Two of these close over a razor blade, one on each side of the centre line; 400,000 a year. Datum: the top of the clamped blade at the handle axis. x runs along the blade, y across, z up.

- **Blade:** 43 x 22.2 mm, arched to 28 mm radius, edges at y = 10.8. Its 12 mm wide tabs stick out at the ends. Bars support it from y = 8.2 to 9.2. The doors press it there with 22 N between them, and leave the edges free to shave.
- **Centre bar:** 1.9 mm thick, 34.2 mm long, standing between the doors to z = 3.
- **Pivots:** flat tips, 0.6 x 0.9 mm, at y = 8, z = -7.2, reaching in to x = 19.4 at each end. The arms behind them start at x = 20.6.
- **Guard fingers:** x = 18.7 to 20.5, inner edge at y = 9.92, z = -2.8 to -3.7. Outside they bend down into a skirt, its inner face at y = 11.7, which ends at z = -6.1.

The pivots rise 4.8 mm. That motion alone must swing the doors wide enough for a flat blade. Trimmed edges come out 0.1 mm full.

With only the fingers to work against, the door's end walls become cams. The door is an arched shell of C260 brass, 0.8 mm thick and 41 mm long, pressed with a leg at each end.

Each leg has a straight face at y = 9.8, 0.12 mm inside the finger, which keeps the door shut. Below it are a notch and an outward tongue. As the door rises, the tongue catches under the finger and levers the door open, to about 70 degrees by my estimate.

The long edge stops 1 mm short of the blade's edge. A land about 1.1 mm wide beneath it is coined to the blade's 28 mm radius, so it presses over the support bars. The end walls are cut away over the blade's tabs, and the seam is notched round the centre bar.

The tips measure 1.08 mm over their corners and turn in 1.25 mm holes. The holes are pierced in line after forming, and the cams are shaved from them, because an edge 0.1 mm full would leave almost none of the 0.12 mm.

CAD program (OpenSCAD, mm):

```openscad
// Door. Here z = 0 is its crown, 2.4 mm above the top of the clamped blade.

$fn = 96;
FN_LARGE = 360; // for the arches of the door and the blade

BLADE_SLOT_W = 2;
BLADE_R = 28;
BLADE_Z = -2.4;
PLAY = 0.1; // running clearance
TRIM = 0.1; // allowance for each edge that is trimmed after pressing
DOOR_L = 41;
DOOR_Y = 9.8;
DOOR_R = 15;
DOOR_T = 0.8;
DOOR_BEND = 0.8;
SEAM = TRIM;
PIVOT_Y = 8;
PIVOT_Z = -9.6;
PIVOT_HOLE = 1.25;
DOOR_END = [
    [SEAM, 1, 0], [DOOR_Y, 1, 0], [DOOR_Y, -6, 1], [8.4, -7.2, 0.4],
    [8.4, -8.6, 0.4], [10.7, -8.2, 0.5], [11.5, -10.3, 0.6], [11.1, -11, 0.5],
    [6.5, -11, 1.4], [7.4, -3.1, 0.5], [3.5, -2.3, 10], [SEAM, -2.1, 0]
];
BAR_L = 34.2;
BAR_T = BLADE_SLOT_W - PLAY;
BAR_NOTCH = [BAR_L + 2 * (PLAY + TRIM), BAR_T + PLAY + 2 * TRIM];

function xy(c) = [c[0], c[1]];

// The points of the arc, of radius r, that rounds corner p between a and b.
function corner_arc(a, p, b, r) =
    let (
        d = (p - a) / norm(p - a),
        e = (b - p) / norm(b - p),
        turn = atan2(d[0] * e[1] - d[1] * e[0], d * e),
        side = sign(turn),
        heading = atan2(d[1], d[0]),
        centre = p - d * r * tan(abs(turn) / 2) + side * r * [-d[1], d[0]],
        steps = max(3, ceil($fn * abs(turn) / 360))
    )
    [for (i = [0 : steps])
        let (h = heading + turn * i / steps)
        centre + side * r * [sin(h), -cos(h)]];

// A face from corners [u, v, radius].
module rounded(corners) {
    n = len(corners);
    polygon([
        for (i = [0 : n - 1])
            let (
                p = xy(corners[i]),
                r = corners[i][2],
                a = xy(corners[(i + n - 1) % n]),
                b = xy(corners[(i + 1) % n])
            )
            for (q = r > 0 ? corner_arc(a, p, b, r) : [p]) q
    ]);
}

// A drum with rounded rims, about the axis of the door's arch.
// Only the quarter that holds the door is built.
module door_drum(r, length, bend) {
    translate([0, 0, -DOOR_R])
        rotate([0, -90, 0])
            rotate_extrude(angle = 90, $fn = FN_LARGE)
                rounded([
                    [0, -length / 2, 0], [r, -length / 2, bend],
                    [r, length / 2, bend], [0, length / 2, 0]
                ]);
}

// The land under the door's edge is coined to the blade's arch.
module blade_seat() {
    length = DOOR_L - 2 * DOOR_T - 2 * DOOR_BEND;
    translate([0, 0, BLADE_Z - BLADE_R])
        rotate([0, 90, 0])
            cylinder(h = length, r = BLADE_R, center = true, $fn = FN_LARGE);
}

module end() {
    rotate([90, 0, 90])
        linear_extrude(height = 2 * DOOR_L, center = true)
            rounded(DOOR_END);
}

module pivot() {
    translate([0, PIVOT_Y, PIVOT_Z])
        rotate([0, 90, 0])
            cylinder(h = 2 * DOOR_L, d = PIVOT_HOLE, center = true);
}

module door() {
    difference() {
        intersection() {
            door_drum(DOOR_R, DOOR_L, DOOR_BEND + DOOR_T);
            end();
        }
        door_drum(DOOR_R - DOOR_T, DOOR_L - 2 * DOOR_T, DOOR_BEND);
        pivot();
        cube([BAR_NOTCH[0], BAR_NOTCH[1], DOOR_R], center = true);
        blade_seat();
    }
}

door();
```
